A moving ornament stands on a thin tube, and a rod slides inside the tube to lift it. This piece holds the tube's foot on a steel plate under a wooden lid. Heights are from the plate's top face.
- Plate: 8 mm thick, with a 7 mm hole.
- Tube: 1.6 mm outside, 1.0 bore, upright, its foot at height 0 without any adjustment.
- Rod: 0.8 mm, threaded in from below during assembly. The part on its foot rises to 1 mm under the plate, so nothing may stand out there.
- Around it: a wooden block with a 10 mm hole.
- Lid: a flat recess at height 9, and in it a 4.1 mm pocket up to height 10.5 to centre the lid.
- Load: 1 N sideways at height 143.
- 400 a year.

Everything here is round and on one axis, so it is turned from free-cutting brass. The tube's seat, nose and body come in one chucking, the spigot and funnel in a second.

The spigot is 7.04 mm for the 7 mm hole, a firm press fit, and goes in until the 9 mm shoulder meets the plate. The floor of the tube's seat lies level with that shoulder, so the tube's height is right once it touches bottom. The seat is 1.65 mm wide, for adhesive, and 10.2 deep, to hold the tube upright against the 143 N mm of a sideways push.

Below the floor the bore narrows to 1.0 mm, the same as the tube's, so the rod meets no step. A funnel 5 mm wide at the plate's underside guides it there. On top, a 4 mm nose centres the lid; body and nose both stop 0.3 mm short of the wood.

The model, in FreeCAD:

```python
"""Tube block. Its shoulder and the floor of the tube's seat lie on z = 0."""

import FreeCAD as App
import Part
from FreeCAD import Vector

CHASSIS_T = 8
TUBE_D = 1.6
TUBE_WALL = 0.3
TUBE_HOLE = 1.65
TUBE_BLOCK_D, TUBE_BLOCK_H, SPIGOT_HOLE, SPIGOT_PRESS = 9, 8.7, 7, 0.04  # pressed into the chassis up to its shoulder
NOSE_D = 4
NOSE_L = 1.5
FUNNEL_D, THROAT_D = 5, TUBE_D - 2 * TUBE_WALL  # they lead the rod into the tube without a step
LEAD_IN = 0.3

spigot, top, funnel = (SPIGOT_HOLE + SPIGOT_PRESS) / 2, TUBE_BLOCK_H + NOSE_L, (FUNNEL_D - THROAT_D) / 2
profile = [
    (FUNNEL_D / 2, -CHASSIS_T),
    (spigot - LEAD_IN, -CHASSIS_T),
    (spigot, LEAD_IN - CHASSIS_T),
    (spigot, 0),
    (TUBE_BLOCK_D / 2, 0),
    (TUBE_BLOCK_D / 2, TUBE_BLOCK_H),
    (NOSE_D / 2, TUBE_BLOCK_H),
    (NOSE_D / 2, top - LEAD_IN),
    (NOSE_D / 2 - LEAD_IN, top),
    (TUBE_HOLE / 2 + LEAD_IN, top),
    (TUBE_HOLE / 2, top - LEAD_IN),
    (TUBE_HOLE / 2, 0),
    (THROAT_D / 2, 0),
    (THROAT_D / 2, funnel - CHASSIS_T),
]
wire = Part.makePolygon([Vector(x, 0, z) for x, z in profile + profile[:1]])
block = Part.Face(wire).revolve(Vector(0, 0, 0), Vector(0, 0, 1), 360)

result = block
Part.show(result)
```
